A fuse base hangs on the upper lip of a TH 35 rail, and this part holds the lower lip, which is 1 or 1.5 mm thick. It rides on an M4 screw driven from the front, whose axis lies 5.5 mm below the lip's edge. A locking patch on the screw's thread turns the part a quarter turn, in behind the lip or clear of it, between stop faces 4.5 mm from the axis. The screw then draws it forward with 1 Nm, about 1.25 kN. Opposite the lip, a plastic rib 3 mm wide, centred 6.5 mm from the axis, takes the reaction. Pulling out a fuse link can load the lip with 650 N. The screw's tip is spread behind the part so that neither is lost, and nothing may stand behind the base's back face, 4.8 mm behind the face that the lip rests on. Production is 50,000 a year.

The clamp is a small rocking beam: the screw pulls in the middle, the lip and the rib push back at the ends. I make it 15.6 mm long and symmetrical about its screw, so each end reaches 7.8 mm. That puts 2.3 mm behind the lip and covers nearly the whole rib. A width of 9 mm suits the stops and, with the clamp turned aside, clears the lip's edge by 1 mm.

The thickness is 3 mm, which leaves 1.8 mm of the depth for the lip and for movement. Across the threaded hole the section modulus is 5 × 3² / 6 = 7.5 mm³, so 650 N at 5.5 mm gives about 500 MPa. Mild steel would bend, so it is C45, hardened and tempered.

It is blanked, drilled and tapped while soft, then hardened and zinc-plated. A 5.2 mm countersink at the back takes the spread screw tip. The corners are rounded to 2 mm.

The model, in OpenSCAD:

```openscad
// Rail clamp.

$fn = 96;

RAIL_W = 35;
RAIL_REACH = 2.3;  // of the clamp behind the rail's lower lip
WELL_Y = -23;
CLAMP_T = 3;
CLAMP_W = 9;
CLAMP_R = 2;
CLAMP_SINK = 5.2;
CLAMP_ARM = -WELL_Y - RAIL_W / 2 + RAIL_REACH;
CLAMP_THREAD = 4;

eps = 0.01;

module rounded_rectangle(w, h, r) {
    offset(r = r)
        square([w - 2 * r, h - 2 * r], center = true);
}

// Balanced on its screw, which swings it a quarter turn behind the TH 35 rail's lip and then draws it tight with 1 N m
module clamp() {
    difference() {
        linear_extrude(height = CLAMP_T)
            rounded_rectangle(CLAMP_W, 2 * CLAMP_ARM, CLAMP_R);
        translate([0, 0, -eps])
            cylinder(h = CLAMP_T + 2 * eps, d = CLAMP_THREAD);
        // 90 degree countersink
        translate([0, 0, -eps])
            cylinder(h = CLAMP_SINK / 2 + eps, r1 = CLAMP_SINK / 2 + eps, r2 = 0);
    }
}

clamp();
```
